Each end of an idler's cross beam needs a plate that clamps it to a hanger at an adjustable height. Two per unit, so 400 a year.

Datum: the beam's axis. The beam is a 127 mm pipe, welded square to the inner face. The outer face lies on two vertical flanges, which reach from 86 to 136.8 mm either side of the axis. Each has a slot 13 mm wide, centred 117 mm out. The slots begin 18 mm above the hanger's foot, and the axis must come down to 71 mm above the foot. Nothing may then hang below the foot. A jacking lug, 38 mm wide, is welded to the outer face between the flanges.

The plate passes 1.2 kN down, and up to 420 N m as the beam sags and tries to turn its ends. Outdoors, painted with the beam.

The sag moment decides this plate. Half of it, 210 N m, twists the strip between pipe and bolts on each side. With a height of 140 mm and 9.53 mm S235 plate, the shear is 3 × 210,000 / (140 × 9.53²) = 50 N/mm², which is comfortable.

Four M10 bolts suit the 13 mm slots. I put them as far apart in height as the slots allow: at the lowest setting a bolt 48 mm below the axis just touches the slot's end. That makes the pitch 96 mm, and the widest pitch gives the lowest bolt pull. The holes are 11 mm, 234 mm apart across the plate.

The plate is 273.6 mm long, flush with the flange tips, and its lower edge stays 1 mm above the foot at the lowest setting. It is a flat laser blank with 2 mm corners and no bending or machining.

The part in FreeCAD (millimetres):

```python
"""End plate."""

import FreeCAD as App
import Part
from FreeCAD import Vector

LEG_FLANGE = 50.8
LEG_GAP = 172  # between the webs
SLOT_Y = 117
PLATE_T = 9.53
PLATE_R = 2
END_L, END_H = LEG_GAP + 2 * LEG_FLANGE, 140
CLAMP_HOLE_D = 11
CLAMP_PITCH = 96

plate = Part.makeBox(END_L, END_H, PLATE_T, Vector(-END_L / 2, -END_H / 2, 0))
corners = [e for e in plate.Edges if e.BoundBox.ZLength > PLATE_T / 2]
plate = plate.makeFillet(PLATE_R, corners)

holes = [
    Part.makeCylinder(CLAMP_HOLE_D / 2, PLATE_T + 2, Vector(x, y, -1))
    for x in (-SLOT_Y, SLOT_Y)
    for y in (-CLAMP_PITCH / 2, CLAMP_PITCH / 2)
]
plate = plate.cut(holes)

result = plate
Part.show(result)
```
